In a robot's elbow gear, the toothed outer ring must stand 21.8 mm behind the output bearing. The piece between them is yours, 3,000 a year.

The bearing's outer ring is 88 mm across and the toothed ring 85 mm. In the aluminium casting, the bearing and your piece lie in an 88 mm bore, and the toothed ring in an 85 mm one behind it. Twelve M4 screws on a 75 mm circle, starting 15 degrees off the axis, clamp it to the casting at about 5 kN each. Two more, at 0 and 180 degrees, hold the stack together on the bench. The gear's thin cup turns inside the piece; it is 63.3 mm across and flexes slightly as it runs.

Peak torque is 137 N m, carried by friction. The piece also has to keep grease close round the cup.

This is a plain ring, 21.8 mm long, with square faces. Its outside is 87.9 mm, so it slides into the bore without competing with bearing and toothed ring, which do the centring.

The inside is 65 mm. That leaves 0.85 mm round the cup, enough for its flexing and little enough to hold the grease on it. Between bore and screw holes there is still 2.75 mm of metal. All fourteen holes are 4.5 mm.

Clamping at 12 × 5 = 60 kN, on about 2,100 mm² against the toothed ring, makes 28 MPa, so 6061-T6 is strong enough and weighs a third of steel. Friction holds 60 kN × 0.15 × 37.5 mm = 340 N m, against 137.

It is turned from thick tube, since a solid bar would lose its whole middle as chips, and then drilled.

The model, in build123d:

```python
"""J3 gear spacer."""

import math
from typing import NamedTuple
from build123d import *

PLUS_Z = (0, 0, 1)
CENTRE = (0, 0)
G1_8 = 9.73
PITCH = {3: 0.5, 4: 0.7, 5: 0.8, 6: 1, 8: 1.25, G1_8: 0.907, 10: 1.5, 12: 1, 50: 1}  # M12 and M50 are fine pitch
CLEARANCE = {3: 3.4, 4: 4.5, 5: 5.5, 6: 6.6, 8: 9}
LEAD_IN = 0.4
REAM_RELIEF = 0.6


class Holes(NamedTuple):
    kind: str  # drill, tap, ream, bore (a fit) or pocket
    d: float
    depth: float
    out: tuple
    at: list
    through: bool = False


class Turned(NamedTuple):
    start: float
    outside: list  # (diameter, z of its end)
    inside: list = []
    lead_in: float = LEAD_IN
    ramp: int = -1  # the outside step that ends in a 30 degree cone, for a seal's lip to ride up


class CupGear(NamedTuple):
    """A strain wave cup set on its crossed roller bearing or its hub; the output face is z = 0 and all else lies below."""
    size: int
    ratio: int
    torque: int
    spline: tuple  # circular spline: diameter, width
    screws: tuple  # through bearing, spacer and spline: circle, count, size
    screw_lengths: tuple  # into the housing, and of the two that hold the stack together on the bench
    cup: float  # from the cup's boss to the spline
    boss: tuple  # diameter, thickness, bore
    boss_screws: tuple
    hub: tuple  # wave generator: diameter, length beyond the spline, bore
    bearing: tuple  # diameter, width
    output: float
    output_screws: tuple
    recess: tuple  # in the output face: diameter, depth
    grams: tuple  # spline, cup, wave generator, outer ring, inner ring

    @property
    def spline_z(self):
        return -self.bearing[1] - self.cup

    @property
    def seat_z(self):
        return self.spline_z - self.spline[1]


J3_GEAR = CupGear(25, 80, 63, (85, 10), (75, 12, 4), (55, 45), 21.8, (40, 5.3, 20), (30, 8, 6), (25.1, 5.2, 11), (88, 20), 62, (50, 8, 5), (38, 12), (210, 84, 126, 375, 300))


def polar(radius, degrees):
    return radius * math.cos(math.radians(degrees)), radius * math.sin(math.radians(degrees))


def bolt_circle(diameter, count, start=0.0, centre=(0, 0)):
    return [(centre[0] + u, centre[1] + v) for u, v in (polar(diameter / 2, start + 360 * k / count) for k in range(count))]


def polygon(plane, points):
    return plane * Face(Wire.make_polygon(points))


def half_section(points):
    """A (radius, z) profile to revolve about Z."""
    return polygon(Plane.XZ, points)


def on_z(z, points):
    return [(u, v, z) for u, v, *_ in points]


def stepped(start, steps, sign, lead_in=LEAD_IN, ramp=-1):
    """Corners (radius, z) of a run of (diameter, end) steps; sign is 1 outside and -1 in a bore. Proud edges get a lead-in."""
    points, radii = [], [d / 2 for d, _ in steps]
    for k, (z0, z1) in enumerate(zip([start] + [z for _, z in steps], [z for _, z in steps])):
        r = radii[k]
        proud = [not 0 <= j < len(steps) or sign * (r - radii[j]) > lead_in + 0.2 for j in (k - 1, k + 1)]
        points += [(r - sign * lead_in, z0), (r, z0 + lead_in)] if proud[0] else [(r, z0)]
        if k == ramp:
            points += [(r, z1 - (r - radii[k + 1]) / math.tan(math.radians(30)))]
        else:
            points += [(r, z1 - lead_in), (r - sign * lead_in, z1)] if proud[1] else [(r, z1)]
    return points


def turned_section(shape):
    inside = stepped(shape.start, shape.inside, -1) if shape.inside else [(0, shape.start), (0, shape.outside[-1][1])]
    return half_section(stepped(shape.start, shape.outside, 1, shape.lead_in, shape.ramp) + inside[::-1])


def ream_drill(diameter):
    return round(diameter - 0.2, 1) if diameter < 13 else round(diameter) - 0.5


def cut_holes(*groups):
    """Cuts groups of holes out of the part that is being built."""
    cutters = []
    for holes in groups:
        r, depth = holes.d / 2, holes.depth
        wall = [(r + LEAD_IN, 0), (r, -LEAD_IN)] if holes.kind in ("bore", "ream") else [(r, 0)]
        wall += [(r, -depth)]
        if holes.kind in ("tap", "ream") and not holes.through:
            core, spare = (holes.d - PITCH[holes.d], 1.6 * PITCH[holes.d]) if holes.kind == "tap" else (ream_drill(holes.d), REAM_RELIEF)
            wall += [(core / 2, -depth), (core / 2, -depth - spare)]
        with BuildPart(mode=Mode.PRIVATE) as cutter:
            revolve(half_section([(0, 0), *wall, (0, wall[-1][1])]), Axis.Z)
        cutters += [cutter.part.moved(Plane(point, z_dir=holes.out).location) for point in holes.at]
    add(cutters, mode=Mode.SUBTRACT)


def ring(screws, centre=CENTRE):
    """Places of a ring of screws, half a step off the axes."""
    return bolt_circle(screws[0], screws[1], 180 / screws[1], centre)


def turned(shape, *holes):
    with BuildPart() as piece:
        revolve(turned_section(shape), Axis.Z)
        if holes:
            cut_holes(*holes)
    return piece.part


def bench_screws(gear):
    return bolt_circle(gear.screws[0], 2)


def stack_holes(gear, z, depth):
    return Holes("drill", CLEARANCE[gear.screws[2]], depth, PLUS_Z, on_z(z, ring(gear.screws) + bench_screws(gear)), True)


def gear_spacer(gear):
    """Between the crossed roller bearing and the circular spline; it holds the grease round the cup."""
    bore = gear.screws[0] - 2 * gear.screws[2] - 2
    return Turned(0, [(gear.bearing[0] - 0.1, gear.cup)], [(bore, gear.cup)]), stack_holes(gear, gear.cup, gear.cup)


result = turned(*gear_spacer(J3_GEAR))
```
